- Job: return spring and switch for three push buttons on the chest of a toy robot.
- Datum: front face of the circuit board, at the middle button's axis; x sideways, y up.
- Buttons at x = −14.2, 0 and 14.2 mm. At rest each button's inner stem, 2.6 mm across, ends 2.7 mm above the board, and the back of its flange lies 1.4 mm above it. Travel is 0.8 mm.
- Each key closes its board contacts with a bought carbon pill, 2.5 mm across and 0.4 mm thick.
- The board is 1.2 mm thick, with two 2 mm holes at x = ±7.1, y = −3.5 and 0.8 mm free behind it.
- A rib of the shell comes down to 0.6 mm above the board, at y = 2.9 to 3.9. It is cut away within 5.15 mm of each button's axis.
- Room: x within ±20, y from −7.2 to 5.7.
- Indoor use by children; buttons mustn't rattle.
- 30,000 a year.

One piece has to spring three buttons, carry three contacts and stay in place without screws. I press it in silicone, which folds many times without taking a set, straight over the carbon pills.

The sheet is 0.6 mm thick. That fills the gap under the shell's rib, and it also stops the flange after 1.4 − 0.6 = 0.8 mm, softly. Two 1.9 mm studs drop through the board's holes and locate the mat.

Each key is a cone with a wall of about 0.55 mm that folds under a solid top. The top stands 2.9 mm above the board, so the button's stem preloads it by 0.2 mm and the button doesn't rattle. The pill sits in a 3 mm column with its face 0.6 mm above the board as moulded, or 0.4 mm under preload. It closes halfway through the stroke, and the solid top squeezes for the rest.

Closing a contact displaces about 7 of the 27 mm³ of air under its cone. A sheet that lay flat on the board all round would shut that air in, and the key would press hard and could stick down. So each key has a groove in the sheet's underside, 2 mm wide and 0.3 mm deep, from its hollow to the mat's lower edge, where 1 mm of the room stays free. Half the sheet's thickness is left over the groove.

CAD program (FreeCAD, mm):

```python
"""Key mat. Pressed over three carbon pills. The brief's datum lies at x = 0, y = 17.3, z = 20.8; z points from the board to the buttons."""

import FreeCAD as App
import Part
from FreeCAD import Vector

SIDES = (1, -1)  # left and right


def both(*points):
    """Each point, and its mirror image across x = 0."""
    return [(s * x, y) for x, y in points for s in SIDES]


FIT = 0.1  # play of the studs in the board's holes, on the diameter
BUTTON_PITCH = 14.2
BUTTON_Y = 17.3
BUTTONS = [(k * BUTTON_PITCH, BUTTON_Y) for k in (-1, 0, 1)]
MAT_T = 0.6
DOME_TOP = 23.7
PILL_D = 2.5
PILL_T = 0.4
PILL_GAP = 0.6
MAT_STUDS, MAT_STUD_D = both((BUTTON_PITCH / 2, BUTTON_Y - 3.5)), 2
VENT_W, VENT_H = 2, 0.3  # the groove that lets the air out from under each key
DISPLAY_Z, DISPLAY_T = 20.8, 1.2


def slab(x0, x1, y0, y1, z0, z1, r=0):
    """A box between the given limits, its upright edges rounded by r."""
    box = Part.makeBox(x1 - x0, y1 - y0, z1 - z0, Vector(x0, y0, z0))
    if not r:
        return box
    return box.makeFillet(r, [e for e in box.Edges if e.BoundBox.ZLength > (z1 - z0) / 2])


def post(at, d, z0, z1):
    """A round of diameter d from z0 to z1."""
    return Part.makeCylinder(d / 2, z1 - z0, Vector(*at, z0))


def cone(r0, z0, r1, z1):
    """A cone about z, of radius r0 at z0 and r1 at z1."""
    return Part.makeCone(r0, r1, z1 - z0, Vector(0, 0, z0))


def key_dome(wall=0.0):
    """A thin cone that folds, under a solid top whose carbon pill meets the board's contact."""
    z = DISPLAY_Z
    if not wall:
        top = cone(2.2, z + 2.2, 2.1, DOME_TOP)
        top = top.makeFillet(0.3, [e for e in top.Edges if e.CenterOfMass.z > DOME_TOP - 0.001])
        return post((0, 0), 7, z, z + MAT_T).multiFuse([cone(3.5, z + MAT_T, 2.2, z + 2.2), top])
    tip = z + PILL_GAP + PILL_T / 4
    hollow = cone(2.9, z - 1, 2.85, z + MAT_T - 0.1).fuse(cone(2.85, z + MAT_T - 0.1, 1.85, z + 1.8))
    return hollow.cut(cone(1.5, tip, 1.55, z + 1.8))


def make_key_pill():
    return post((0, 0), PILL_D, DISPLAY_Z + PILL_GAP, DISPLAY_Z + PILL_GAP + PILL_T)


mat = slab(-19.4, 19.4, BUTTON_Y - 6.2, BUTTON_Y + 4.6, DISPLAY_Z, DISPLAY_Z + MAT_T, 2)
mat = mat.multiFuse([key_dome().translated(Vector(x, y, 0)) for x, y in BUTTONS]
                    + [post(p, MAT_STUD_D - FIT, DISPLAY_Z - DISPLAY_T - 0.6, DISPLAY_Z) for p in MAT_STUDS]).removeSplitter()
for x, y in BUTTONS:
    for room in (key_dome(MAT_T), make_key_pill()):
        mat = mat.cut(room.translated(Vector(x, y, 0)))
# Vents, from each key's hollow out through the mat's lower edge
for x, y in BUTTONS:
    mat = mat.cut(slab(x - VENT_W / 2, x + VENT_W / 2, y - 7, y - 2, DISPLAY_Z - 0.5, DISPLAY_Z + VENT_H))

result = mat.removeSplitter()
Part.show(result)
```
